On top of a robot's arm lies a sprung holder for the tool's conduit. It needs something to stand on. Datum: the elbow axis for x (forward) and the arm's centreline for y.

- The arm offers two milled pads, 40 mm long and 80 mm wide, at x = −168 and 210. Each has two M10 threads at y = ±24.
- The holder has feet at x = −90, 310 and 420, with an M8 screw at y = ±66 in each. Its tube passes 28 mm above the pads.
- A conduit clamp with an M10 stud and a 34 mm foot belongs at x = −60, y = 270, level with the holder's feet.

The conduit can pull with 200 N in any direction at the holder or the clamp. The arm moves fast, so keep it light. Wood dust and wash-down. One per robot, 3,000 robots a year.

All the seats lie in one plane, so a flat plate does the job without a bend or weld. It is 8 mm S235, 650 mm long and 150 mm wide, with a wing that runs out to the clamp.

The thickness comes from the threads. The holder's six M8 screws and the clamp's M10 stud are tapped straight into the plate, so no nuts have to be held underneath. Strength follows easily. The wing is 120 mm wide at its root and narrows to 60 mm; 200 N at 195 mm bends the root with 39 N m, or about 30 MPa.

Four 11 mm holes match the pads. The M10 screw heads, 10 mm high, fit in the 20 mm left under the holder's tube. A window of 220 by 80 mm between the pads takes out 1.1 kg.

Outline, window and pad holes are laser cut, then the threads are drilled and tapped. Rounded corners spare the conduit. Powder coated.

The part in CadQuery (millimetres):

```python
"""Dress rail."""

import cadquery as cq

CLEAR = {3: 3.4, 4: 4.5, 5: 5.5, 6: 6.6, 8: 9, 10: 11, 12: 13.5, 16: 17.5, 20: 22, 24: 26}
TOP_PADS, PAD_HOLE_Y = (-168, 210), 24
RAIL, RAIL_HALF, RAIL_T, WING_HALF = (-190, 460), 75, 8, 30
RAIL_CLAMP = (-60, 270)  # on a wing of the rail, where the conduit's slack lies in a loop
SADDLES = (-90, 310, 420)
SADDLE_Y = 66

SADDLE_POINTS = [(x, y) for x in SADDLES for y in (-SADDLE_Y, SADDLE_Y)]
PAD_POINTS = [(x, y) for x in TOP_PADS for y in (-PAD_HOLE_Y, PAD_HOLE_Y)]

x, y = RAIL_CLAMP
outline = [
    (RAIL[0], -RAIL_HALF),
    (RAIL[1], -RAIL_HALF),
    (RAIL[1], RAIL_HALF),
    (x + 2 * WING_HALF, RAIL_HALF),
    (x + WING_HALF, y + WING_HALF),
    (x - WING_HALF, y + WING_HALF),
    (x - 2 * WING_HALF, RAIL_HALF),
    (RAIL[0], RAIL_HALF),
]

window = (
    cq.Workplane("XY")
    .center(55, 0)
    .rect(220, 80)
    .extrude(RAIL_T)
    .edges("|Z")
    .fillet(20)
)

rail = (
    cq.Workplane("XY")
    .polyline(outline)
    .close()
    .extrude(RAIL_T)
    .edges("|Z and (not >Y)")
    .fillet(15)
    .edges("|Z and >Y")
    .fillet(20)
    .cut(window)
)

# threads at the major diameter
rail = (
    rail.faces(">Z")
    .workplane(origin=(0, 0, 0))
    .pushPoints(PAD_POINTS)
    .hole(CLEAR[10])
    .pushPoints(SADDLE_POINTS)
    .hole(8)
    .pushPoints([RAIL_CLAMP])
    .hole(10)
)

result = rail
```
